- Links a robot's shoulder-yaw joint to its elbow. The arm must part at the joint end, so that fingers reach a circuit board there.
- Datum: end face of the joint's sleeve, z = 0, z toward the elbow.
- Sleeve: 63.5 mm outside, socket 58 mm bore and 11.8 mm deep, with seven countersunk M3 holes at z = -7.5. The board lies 12 mm inside, with wires coiled up to 45 mm across behind it.
- Elbow yoke: shoulder at z = 87, 63.5 mm outside; spigot 57.95 mm, reaching back 11.5 mm, with seven M3 threads at z = 79.5.
- Both screw rings: every 45° except 180°, in line.
- At peak, bending 90 N m, from the elbow's drive, and twist 90 N m.
- Yearly need: 20.

One end is a spigot and the other a socket, so plain tube won't do. I turn the part from thick 6061 tube.

The spigot is 57.95 mm outside and 50 mm inside. Its 4 mm wall holds the M3 threads, and the bore clears the coiled wires. Past the shoulder the bore widens over a short cone to 58 mm and runs through at that size, so it also forms the elbow's socket.

The remaining 2.75 mm wall is set by the screw heads, which are sunk 1.9 mm into it. Strength asks for less: 90 N m twists the wall at 6 MPa, and 90 N m bends it at 12. On a screw, twist gives 443 N and bending up to 1074, most on the two beside the gap in the ring. That's about 1160 N together, or 231 MPa of shear in the thread, which a 10.9 M3 carries.

Seven screws free the tube from the sleeve, and the board then lies open 12 mm down.

CAD program (FreeCAD, mm):

```python
"""Upper arm tube."""

import FreeCAD as App
import Part
from FreeCAD import Vector

UPPER_ARM = 280
TUBE_D = 63.5
SPIGOT_PLAY = 0.05
LEAD = 0.4  # lead-in chamfer
CLEAR = {2: 2.2, 2.5: 2.9, 3: 3.4, 4: 4.5, 5: 5.5, 8: 9}
SPIGOT_D, ROOM_D = 58, 50  # the face between all modules
RIM_Z = -23.5
RADIAL_SEAT_R = 31.5
RIM_SCREW_R = 27
AXIAL_END_Z, SPIGOT_LENGTH, SPIGOT_ROW = 37.5, 11.5, 7.5
SPIGOT_ANGLES = (0, 45, 90, 135, 225, 270, 315)  # the missing eighth screw clocks a tube
ELBOW_FACE = 56
FLARE_END = 76
AXIAL_LENGTH = AXIAL_END_Z - RIM_Z
UPPER_TUBE = UPPER_ARM - FLARE_END - AXIAL_LENGTH - ELBOW_FACE


def spigot_rows(*rows, r=RADIAL_SEAT_R):
    """Places of the screws that hold a tube on its spigot."""
    return [App.Placement(Vector(0, 0, 0), App.Rotation(Vector(0, 0, 1), a))
            * App.Placement(Vector(r, 0, z), App.Rotation(Vector(0, 1, 0), 90))
            for z in rows for a in SPIGOT_ANGLES]


def half_section(*corners):
    """Half of a turned piece, from corners (diameter, z). A third number chamfers the corner."""
    points = [Vector(c[0] / 2, 0, c[1]) for c in corners]
    profile = []
    for i, c in enumerate(corners):
        p = points[i]
        if len(c) == 3:
            for q in (points[i - 1], points[(i + 1) % len(points)]):
                profile.append(p + (q - p).normalize() * c[2])
        else:
            profile.append(p)
    return Part.Face(Part.makePolygon(profile + [profile[0]]))


def countersink(d, depth, above=0.4):
    """Room for an ISO 10642 screw whose head ends at z = 0."""
    head = 2.24 * d
    neck_z = (CLEAR[d] - head) / 2
    cone = Part.makeCone(CLEAR[d] / 2, head / 2 + above, above - neck_z, Vector(0, 0, neck_z))
    shank = Part.makeCylinder(CLEAR[d] / 2, depth + neck_z, Vector(0, 0, -depth))
    return cone.fuse(shank)


tube = half_section((ROOM_D, -SPIGOT_LENGTH, LEAD), (SPIGOT_D - SPIGOT_PLAY, -SPIGOT_LENGTH, LEAD), (SPIGOT_D - SPIGOT_PLAY, 0), (TUBE_D, 0, 0.2),
                    (TUBE_D, UPPER_TUBE, 0.2), (SPIGOT_D, UPPER_TUBE, LEAD), (SPIGOT_D, 7), (ROOM_D, 3))
tube = tube.revolve(Vector(0, 0, 0), Vector(0, 0, 1), 360)

pilot = Part.makeCylinder(3 / 2, 6, Vector(0, 0, -3))
screw = countersink(3, 4)
holes = [pilot.transformed(place.toMatrix()) for place in spigot_rows(-SPIGOT_ROW, r=RIM_SCREW_R)]
holes += [screw.transformed(place.toMatrix()) for place in spigot_rows(UPPER_TUBE - SPIGOT_ROW)]

result = tube.cut(holes)
Part.show(result)
```
